- The nose of a tow tractor has an opening with a removable cover, through which fitters reach the steered wheels. This part holds one side of that cover.
- Datum: floor and centreline.
- Nose sheet: 6 mm steel, upright. The opening's side edge is 230 from the centreline, and runs from 190 to 430 high.
- Cover: 6 mm steel, about 5 kg, flush with the nose sheet. On each side it has two holes for M8 x 16 button-head screws, 215 from the centreline, 237 and 369 high.
- A deck closes the space above 415.
- The cover comes off often, in road dirt, and the screws get tightened hard. Nobody can reach behind to hold a nut.
- Two per tractor, 200 a year.

With no access from behind, the thread has to be in the part itself. An M8 x 16 screw has 10 mm left after the 6 mm cover, so I take 10 mm S235 plate: the screw uses the full thickness and doesn't stick out.

The plate is 70 wide, centred on the screws. That puts 20 mm behind the nose sheet for the weld and 50 mm behind the cover as its seat. Because it lies flat against the sheet's back, the cover comes out flush.

It is 172 high, 20 beyond each screw, and ends at 389, well below the deck. One plate with both threads keeps their spacing right, where two small blocks could each be welded askew.

It is laser-cut and welded in; the M8 threads are tapped afterwards, so welding can't distort them, and are masked for painting. The shape is symmetrical and fits either side.

CAD program (CadQuery, mm):

```python
"""Access lug."""

import cadquery as cq

NOSE = -1370
SKIRT_T = 6
LUG_T = 10
ACCESS_SCREW_X = 215
ACCESS_SCREW_Z = (237, 369)

pitch = ACCESS_SCREW_Z[1] - ACCESS_SCREW_Z[0]
middle = sum(ACCESS_SCREW_Z) / 2

lug = (
    cq.Workplane("XZ", origin=(ACCESS_SCREW_X, NOSE + SKIRT_T + LUG_T, middle))
    .rect(2 * 35, pitch + 2 * 20)
    .extrude(LUG_T)
    .edges("|Y")
    .fillet(5)
    .faces("<Y")
    .workplane(centerOption="CenterOfBoundBox")
    .rarray(1, pitch, 1, 2)
    .hole(8)
)

result = lug
```
